A servo motor's stator core is split, so that wound bobbins can be pushed on from outside before an outer ring closes it. This sheet is the inner part. Sizes are from the motor's axis.

- Rotor: 50.5 mm in diameter, eight poles, about 0.85 T in the gap, up to 233 Hz.
- Twelve bobbins, 30° apart, each with a window 6.8 mm wide, from 27.3 to 38.8 mm out; each needs a stop at its inner end.
- Outer ring: twelve notches 6.66 mm wide, their floors on a 79.6 mm circle, shrunk on.
- Insulating feet in the slots start 26.7 mm out, measured along a tooth, and 4.9 mm to the side of its middle.
- The core is 78 mm long and must have a round bore without later machining.
- 780,000 sheets a year.

The bobbins come from outside, so each tooth runs parallel to its tip: 6.6 mm, with 0.1 mm of play a side. It carries 0.85 x 2 x sin 60° x 26 / 4 / 6.6 = 1.45 T, which M400-50A takes well.

At the bore each tooth has a shoe, 8.8 mm wide at its shoulder, which stops the bobbin and stays inside the insulating feet. Bridges 0.6 mm thick join the shoes. They saturate near 2 T, so each leaks about an eighth of a tooth's flux; in return the sheet is one piece and its 52 mm bore is one punched circle, with 0.75 mm to the rotor.

The tips end on 79.62 mm, which gives the outer ring 0.02 mm of grip.

At this number a progressive die pays: it punches the bore and pilots on it to blank the star. The 0.5 mm strip comes with bonding varnish, and 156 sheets make the 78 mm.

The part in CadQuery (millimetres):

```python
"""Stator lamination. The star: twelve teeth, whose shoes hang together by bridges that saturate."""

import cadquery as cq

SHEET_T = 0.5
STATOR_D = 88
STATOR_BORE = 52
TEETH = 12
TOOTH_W = 6.6
SHOE_X = 27.3
SHOE_W = 8.8
BRIDGE = 0.6
PUNCH_R = 0.25
TIP_D = 79.6
TIP_GRIP = 0.02
PITCH = 360 / TEETH


def mirrored(corners):
    """The same run of corners on the other side of the x axis, backward."""
    return [(x, -y) for x, y in corners[::-1]]


TOOTH_FLANK = [(STATOR_BORE / 2 - 1, SHOE_W / 2 + 1), (SHOE_X, SHOE_W / 2), (SHOE_X, TOOTH_W / 2), (STATOR_D / 2, TOOTH_W / 2)]

tooth = (
    cq.Workplane("XY")
    .polyline([*TOOTH_FLANK, *mirrored(TOOTH_FLANK)])
    .close()
    .extrude(SHEET_T)
    .edges("|Z")
    .filter(lambda e: abs(e.Center().x - SHOE_X) < 1e-6)
    .fillet(PUNCH_R)
)

lamination = cq.Workplane("XY").circle(STATOR_BORE / 2 + BRIDGE).extrude(SHEET_T)
for k in range(TEETH):
    lamination = lamination.union(tooth.rotate((0, 0, 0), (0, 0, 1), k * PITCH))

lamination = lamination.intersect(
    cq.Workplane("XY")
    .circle((TIP_D + TIP_GRIP) / 2)
    .circle(STATOR_BORE / 2)
    .extrude(SHEET_T)
)

result = lamination
```
